In a drone's rotary atomizer the spray liquid arrives off-centre, but it has to reach the middle of a spinning disc. This part leads it there. Datum: motor axis, on the underside of the fixed floor above the disc; z up, mm.

- Floor: flat, radius 35.6. Liquid enters through a 6.5 hole at radius 29, at 0°, at 7 L/min.
- Three M3 screws from below at radius 24, at 60°, 180° and 300°, with heads 5.7 across and 1.7 high. The same screws hold the floor to the motor's cooler.
- Two more screw heads under the floor reach out to radius 12.4.
- Disc: 66 across, 15,000 rpm. Its vanes run from radius 15.5 to 32.5 and their tops are at z −7.5. Its hub, 11 across, rises to z −5.
- Farm chemicals, outdoors.
- Two per machine, so 1,000 a year.

There are only 7.5 mm between floor and vanes, so I make a shallow dish that closes against the floor and is open in the middle. It is 5.8 mm high, which leaves 1.7 mm to the spinning vanes. With a 1.6 mm bottom, 4.2 mm remain inside for the liquid to flow inward.

The central opening is 26 mm across. Its edge, at radius 13, lies inside the vanes' inner ends at 15.5, so the liquid lands on the disc before the vanes pick it up. It also clears the two motor screws' heads.

Three round posts carry the clamping force straight up to the floor. Each has a well from below, 3.2 mm deep, in which the screw's head is sunk out of the disc's way.

Acetal takes up little water and keeps its size in this small gap. The dish draws from a simple two-part mould, which 1,000 a year can carry.

CAD program (OpenSCAD, mm):

```openscad
// Feed dish. It leads the liquid from the hole in the floor to the middle of the disc; the floor's three screws lie in its wells. The floor's underside, the brief's z = 0, is at z = -269 here.

$fn = 96;
eps = 0.01;

HOUSING_END = -266;
GUARD_T = 3;
GUARD_SCREW_R = 24;
GUARD_FLOOR_R = 35.6;
DISH_H = 5.8;
DISH_T = 1.6;
DISH_EYE = 26;
DISH_SEAT = 2.6;
CLEAR = 3.4;

GUARD_ANGLES = [60, 180, 300];
GUARD_UNDER = HOUSING_END - GUARD_T;

r = GUARD_FLOOR_R - 0.3;
low = GUARD_UNDER - DISH_H;
seat = GUARD_UNDER - DISH_SEAT;

function unit(v) = v / norm(v);

// The arc that rounds the corner here, between its neighbours back and on.
function round_corner(back, here, on, radius, steps = 24) =
    let (
        u = unit(back - here),
        v = unit(on - here),
        half = acos(u * v) / 2,
        centre = here + unit(u + v) * radius / sin(half),
        start = here + u * radius / tan(half) - centre,
        from = atan2(start[1], start[0]),
        sweep = -sign(cross(u, v)) * (180 - 2 * half)
    )
    [for (k = [0:steps]) let (a = from + sweep * k / steps) centre + radius * [cos(a), sin(a)]];

// The half section (radius, z) of the dish.
module section() {
    eye_low = [DISH_EYE / 2, low];
    rim_low = [r - 0.2, low];
    rim_top = [r, GUARD_UNDER];
    wall_top = [r - DISH_T, GUARD_UNDER];
    wall_low = [r - DISH_T - 0.2, low + DISH_T];
    eye_top = [DISH_EYE / 2 + 0.1, low + DISH_T];

    polygon(concat(
        [eye_low],
        round_corner(eye_low, rim_low, rim_top, 2),
        [rim_top, wall_top],
        round_corner(wall_top, wall_low, eye_top, 0.8),
        [eye_top]
    ));
}

// A round of diameter d at z0 that narrows toward z1; its taper runs on by below and above.
module post(d, z0, z1, draft, below = 0, above = 0) {
    translate([0, 0, z0 - below])
        cylinder(
            h = z1 - z0 + below + above,
            r1 = d / 2 + below * tan(draft),
            r2 = d / 2 - (z1 - z0 + above) * tan(draft)
        );
}

module at_guard_screws() {
    for (angle = GUARD_ANGLES)
        rotate(angle)
            translate([GUARD_SCREW_R, 0, 0])
                children();
}

module dish() {
    difference() {
        union() {
            rotate_extrude($fn = 240) section();
            at_guard_screws()
                post(10, low + DISH_T, GUARD_UNDER, 2, below = eps);
        }
        at_guard_screws() {
            post(6.6, low, seat, 2, below = eps);
            post(CLEAR, seat, GUARD_UNDER, 1, below = eps, above = eps);
        }
    }
}

dish();
```
